- Six of these hold the plastic shell of a small robot to its sheet-metal decks.
- Datum: the line where the shell's inner face meets the deck.
- The shell leans inward by 4 degrees as it rises. An M4 screw comes through it from outside, 11 mm above the deck.
- The deck offers two M3 threads, 11 mm apart, 12.5 mm inside the line.
- The shell's wall can be up to 1 mm out of place either way.
- The shell comes off often, and nobody can reach inside to hold a nut.
- Load: 30 N in any direction at the M4 screw.
- 360 a year, used indoors.

A small angle does the job: a foot on the deck and a tongue against the shell. It is cut by laser from 2 mm 5052, bent once and tumbled, which suits 360 a year with no tool of its own.

The bend is 94 degrees, not 90, so that the tongue lies flat on the leaning shell. At a right angle the screw would pull the plastic out of shape. A pressed-in M4 nut in the tongue takes the screw from outside.

The foot is 22 x 18 mm. Its two holes are slots with 2 mm of travel, so each bracket slides in or out by 1 mm to meet its own shell before the M3 screws are tightened. The shell hides these screws, so they are at first only nipped, with the brackets pushed in. The M4 screws then draw the brackets out to the shell. After that they come out again, the shell is lifted off and the M3 screws are tightened.

The tongue is 14 mm wide, room for the nut's 7.9 mm body. With 30 N pulling outward 10 mm above the foot's middle, its root sees 300 / (14 x 2² / 6) = 32 MPa.

The part in FreeCAD (millimetres):

```python
"""Cover bracket. A small angle whose tongue leans with the cover's draft; its slots set it against the cover"""

import math
import FreeCAD as App
import Part
from FreeCAD import Vector


def tan(angle):
    return math.tan(math.radians(angle))


THIN = 2
CLEAR = {2.5: 2.8, 3: 3.4, 4: 4.5, 5: 5.5}
CLINCH = {3: (4.2, 6.3, 1.5), 4: (5.4, 7.9, 2)}
COVER_SCREW_RISE = 11
COVER_DRAFT = 4  # the skirt leans so that it leaves the tool
COVER_BRACKET_FOOT, COVER_BRACKET_TONGUE, COVER_BRACKET_HOLES, COVER_BRACKET_SET = (22, 18), 14, (5.5, 12.5), 2


def both(*points):
    """Points on the left, and their images on the right."""
    return [(side * x, y) for side in (1, -1) for x, y in points]


COVER_BRACKET_FACE = (App.Placement(Vector(0, 0, 0), App.Rotation(Vector(1, 0, 0), COVER_DRAFT - 90))
                      * App.Placement(Vector(0, -COVER_SCREW_RISE, 0), App.Rotation()))


def outline(points):
    """A polygon with square corners; a third number rounds that corner."""
    corners = []
    for i, (x, y, *radius) in enumerate(points):
        corner = Vector(x, y, 0)
        if not radius:
            corners.append([corner])
            continue
        r = radius[0]
        before = Vector(*points[i - 1][:2], 0) - corner
        after = Vector(*points[(i + 1) % len(points)][:2], 0) - corner
        start = corner + before.normalize() * r
        end = corner + after.normalize() * r
        centre = start + end - corner
        middle = centre + (corner - centre).normalize() * r
        corners.append([start, middle, end])
    edges = []
    for i, corner in enumerate(corners):
        edges.append(Part.LineSegment(corners[i - 1][-1], corner[0]).toShape())
        if len(corner) == 3:
            edges.append(Part.Arc(*corner).toShape())
    return Part.Face(Part.Wire(edges))


def panel(points, thickness):
    """A flat of sheet."""
    return outline(points).extrude(Vector(0, 0, thickness))


def flange(start, end, length, radius=2):
    """The outline of a plain flange with rounded outer corners."""
    return [(start, 0), (end, 0), (end, length, radius), (start, length, radius)]


def slot(x, y, travel, diameter, thickness):
    """A slot along y, centred on a point."""
    r, h = diameter / 2, travel / 2
    edges = [
        Part.LineSegment(Vector(x + r, y - h, 0), Vector(x + r, y + h, 0)).toShape(),
        Part.Arc(Vector(x + r, y + h, 0), Vector(x, y + h + r, 0), Vector(x - r, y + h, 0)).toShape(),
        Part.LineSegment(Vector(x - r, y + h, 0), Vector(x - r, y - h, 0)).toShape(),
        Part.Arc(Vector(x - r, y - h, 0), Vector(x, y - h - r, 0), Vector(x + r, y - h, 0)).toShape(),
    ]
    return Part.Face(Part.Wire(edges)).extrude(Vector(0, 0, thickness))


def pierce(place, diameter, reach=6):
    """The cutter for a hole through the sheet at this place."""
    return Part.makeCylinder(diameter / 2, 2 * reach, Vector(0, 0, -reach)).transformed(place.toMatrix())


angle, (width, depth), tongue = 90 + COVER_DRAFT, COVER_BRACKET_FOOT, COVER_BRACKET_TONGUE / 2
bend = 2 * THIN * tan(angle / 2)
half = [(tongue, -bend), (tongue, -bend - 3), (width / 2, -bend - 3, 2), (width / 2, -depth, 2)]
foot = panel(half + [(-p[0], *p[1:]) for p in half[::-1]], THIN)

section = Part.Face(Part.makePolygon([
    Vector(-tongue, -bend, 0),
    Vector(tongue, -bend, 0),
    Vector(tongue, -bend, THIN),
    Vector(-tongue, -bend, THIN),
    Vector(-tongue, -bend, 0),
]))
fold = section.revolve(Vector(0, -bend, 2 * THIN), Vector(1, 0, 0), angle)

beyond = App.Placement(Vector(0, -bend, 0), App.Rotation(Vector(1, 0, 0), angle), Vector(0, 0, 2 * THIN))
upright = panel(flange(-tongue, tongue, COVER_SCREW_RISE + tongue - bend), THIN).transformed(beyond.toMatrix())

bracket = foot.multiFuse([fold, upright]).removeSplitter()
for x, y in both((COVER_BRACKET_HOLES[0], -COVER_BRACKET_HOLES[1])):
    bracket = bracket.cut(slot(x, y, COVER_BRACKET_SET, CLEAR[3], THIN))
bracket = bracket.cut(pierce(COVER_BRACKET_FACE, CLINCH[4][0], 3))

result = bracket.removeSplitter()
Part.show(result)
```
